Two metal fingers grip a plate by its long edges, which are 131 mm long and 6 mm high, and press with 70 N each. The grip must also hold later, heavier parts of up to 1.5 kg while a robot arm swings them. This part lies between finger and plate. The finger's inner face is flat and 82 mm wide, and the plate's middle comes 5 mm above its tip. With the gripper open, 10 mm separate that face from the plate's edge, and most of this must remain free for lowering the fingers. The surroundings are dry and clean. About 60 are needed a year, plus spares as they wear.

Grip comes from friction, so the material matters most. With rubber at an assumed coefficient of 0.6, the two fingers hold 2 x 70 x 0.6 = 84 N, over five times the 15 N of the heaviest part. Bare metal at 0.2 would hold 28 N, less than twice the weight.

EPDM sheet 2 mm thick evens out small errors in the edge and still leaves 8 mm of opening on each side. The pad is 74 mm long, inside the finger's 82 mm. It is 9 mm high, so the 6 mm edge may sit 1.5 mm too high or too low and still be fully covered. Pressure is 70 / (74 x 6) = 0.16 MPa, gentle for rubber.

A plain rectangle can be cut from sheet without a mould, and a worn pad is cheap to replace. Its corners are rounded to 2 mm, because sharp ones peel first from a glued face.

The model, in FreeCAD:

```python
"""Finger pad."""

import FreeCAD as App
import Part
from FreeCAD import Vector

FINGER_PAD = (74, 9, 2)  # 2 x 70 N on rubber hold 84 N, over five times the weight of a 1.5 kg part


def make_finger_pad():
    w, h, t = FINGER_PAD
    pad = Part.makeBox(w, h, t, Vector(-w / 2, -h / 2, 0))
    corners = [e for e in pad.Edges if e.BoundBox.ZLength > t / 2]
    return pad.makeFillet(2, corners)


result = make_finger_pad()
Part.show(result)
```
